On a forage header, a curved crop guide stands beside each cutting rotor, and this part carries the guide's foot above the 12 mm base plate so that the knives can sweep beneath it. Measured from the rotor axis, the knife tips reach 299.4 mm and the knives run 2 to 10 mm above the plate; the foot covers radius 280 to 370 mm from 0 to 22 degrees and narrows to 280 to 322 mm at 50 degrees, and three M12 bolts pass through plate, part and foot at radius 338 mm, at 6, 15 and 24 degrees. The plate's edge follows radius 370 mm to 22 degrees, then, on the narrower side, runs straight to a point 85 mm out and 380 mm back. A jammed stalk can push the guide with 2.2 kN. The guides are mirrored, and 300 are needed a year, in wet soil and sap.

The height comes first. The knives reach 10 mm above the plate, so a 15 mm pad leaves 5 mm under the foot. The inner edge lies at radius 307 mm, 7.6 mm outside the knife tips.

The part is laser cut from 15 mm S235, welded to the base plate and painted. Being flat, it serves both sides when turned over, so one drawing covers all 300.

The outer edge follows the plate at radius 370 mm up to 22 degrees. From there it tapers to a tail at 42 degrees, which backs the foot well past the last bolt and stays inside the plate's edge. The three holes are 13.5 mm for M12 bolts. At least 15 mm of metal remains round each, ample for clamping the foot against 2.2 kN.

The model, in CadQuery:

```python
"""Guide pad."""

from math import cos, radians, sin
import cadquery as cq


def polar(r, angle, about=(0, 0)):
    return about[0] + r * cos(radians(angle)), about[1] + r * sin(radians(angle))


CLEAR = {8: 9, 10: 11, 12: 13.5, 24: 24.5}
GUIDE_OUT = 370
WING_ARC = 22
PAD_T = 15
GUIDE_BOLTS = [polar(338, a) for a in (6, 15, 24)]
KNIFE_TO = 297

inner = KNIFE_TO + 10
end = 42
tail = 22
t = PAD_T

pad = (
    cq.Workplane("XY")
    .moveTo(inner, 0)
    .threePointArc(polar(inner, end / 2), polar(inner, end))
    .lineTo(*polar(inner + tail, end))
    .lineTo(*polar(GUIDE_OUT, WING_ARC))
    .threePointArc(polar(GUIDE_OUT, WING_ARC / 2), (GUIDE_OUT, 0))
    .close()
    .pushPoints(GUIDE_BOLTS)
    .circle(CLEAR[12] / 2)
    .extrude(t)
)

result = pad
```
